On top of a towing robot, one level plate carries everything that meets the cart; 300 a year, indoors. With x from the centreline, y forward from the axle and the top of its three 19.05 mm wide risers as zero height, M6 screws pass down through the risers at (±140, −159.5), (±179.5, −139) and (±179.5, 141). A latch body hangs beneath by M5 threads at x ±14.5, y −40, 22 and 100; its 12.7 mm thick pawl rises through between y −64 and 1, its tail and lifter between 76 and 128, and its spring presses the pawl up against the plate with up to 350 N near y 5. On top sit two 25.4 mm thick guides, held by M6 at (±125, −105) and (±130, 50), two wear strips by M4 at x ±48, y −80, 25 and 130, and an M8 x 1 sensor at (30, −99). The cart passes at height 25 and pulls with up to 245 N.

This is a flat carrier with many threads, so I cut it by laser from 9.53 mm 6061 plate, then drill and tap it in a jig.

The threads set the thickness. The guides take the cart's 245 N, and their M6 screws need about one and a half diameters of thread; 9.53 mm gives 1.6. The M5 countersinks for the latch body are about 3 mm deep and leave about 6.6 mm below. Those heads lie flush, so a low cart can't catch on them.

The outline is 378 x 340 mm, so its edges end flush with the risers' outer faces. Two slots, 15 mm wide, pass the 12.7 mm pawl and its tail with 1.15 mm at each side. The rear slot stops at y 5. The solid metal ahead of it is the pawl's upper stop, so no separate stop is needed.

The part in FreeCAD (millimetres):

```python
"""Coupling plate. Here z counts from the floor, so the top of the risers, zero height above, lies at z = 402.05."""

import FreeCAD as App
import Part
from FreeCAD import Vector

LIGHT_PLATE = 6.35
PLATE = 9.53
BAR = 19.05
INCH = 25.4
CLEAR = {3: 3.4, 4: 4.5, 5: 5.5, 6: 6.6, 8: 9, 10: 11}
SINK = 2.24  # ISO 10642 head over its thread
SIDES = (-1, 1)
TOP = 383
TOP_FACE = TOP - LIGHT_PLATE
RISER_H, RISER_L, RISER_SCREWS, COUPLING_Y = INCH, 340, 140, 1
COUPLING_X = RISER_L / 2 + BAR
COUPLING_Z = TOP_FACE + RISER_H
COUPLING_TOP = COUPLING_Z + PLATE
SKID_X = 48
SKID_SCREWS_Y = (-80, 25, 130)
PAWL_SLOT = (-66, 5)
TAIL_SLOT = (74, 136)
PAWL_SLOT_W = 15
LATCH_SCREWS = [(s * 14.5, y) for s in SIDES for y in (-40, 22, 100)]
SENSOR_D = 8
CART_SENSOR = (30, -99)
VEE_SCREWS = ((125, -105), (130, 50))


def rounded_plate(width, rear, front, radius):
    """Plate centred on x = 0, from rear to front, with rounded upright edges."""
    box = Part.makeBox(width, front - rear, PLATE, Vector(-width / 2, rear, COUPLING_Z))
    upright = [e for e in box.Edges if e.BoundBox.ZLength > PLATE / 2]
    return box.makeFillet(radius, upright)


def hole(d, depth, places):
    return [Part.makeCylinder(d / 2, depth, Vector(x, y, COUPLING_TOP - depth)) for x, y in places]


def sunk(m, depth, places):
    """Clearance hole with the countersink of an ISO 10642 head."""
    rim = round(SINK * m + 0.05, 1) / 2
    cones = [Part.makeCone(0, rim, rim, Vector(x, y, COUPLING_TOP - rim)) for x, y in places]
    return hole(CLEAR[m], depth, places) + cones


SKID_SCREWS = [(s * SKID_X, y) for s in SIDES for y in SKID_SCREWS_Y]
RISER_HOLES = [(e * RISER_SCREWS, COUPLING_Y - (RISER_L - BAR) / 2) for e in SIDES]
RISER_HOLES += [(s * (COUPLING_X - BAR / 2), COUPLING_Y + e * RISER_SCREWS) for s in SIDES for e in SIDES]

plate = rounded_plate(2 * COUPLING_X, COUPLING_Y - RISER_L / 2, COUPLING_Y + RISER_L / 2, 2)
for rear, front in (PAWL_SLOT, TAIL_SLOT):
    plate = plate.cut(rounded_plate(PAWL_SLOT_W, rear, front, 1))
plate = plate.cut(hole(CLEAR[6], PLATE, RISER_HOLES))
plate = plate.cut(sunk(5, PLATE, LATCH_SCREWS))
plate = plate.cut(hole(6, PLATE, [(s * x, y) for s in SIDES for x, y in VEE_SCREWS]))
plate = plate.cut(hole(4, PLATE, SKID_SCREWS))
plate = plate.cut(hole(SENSOR_D, PLATE, [CART_SENSOR]))  # M8 x 1

result = plate
Part.show(result)
```
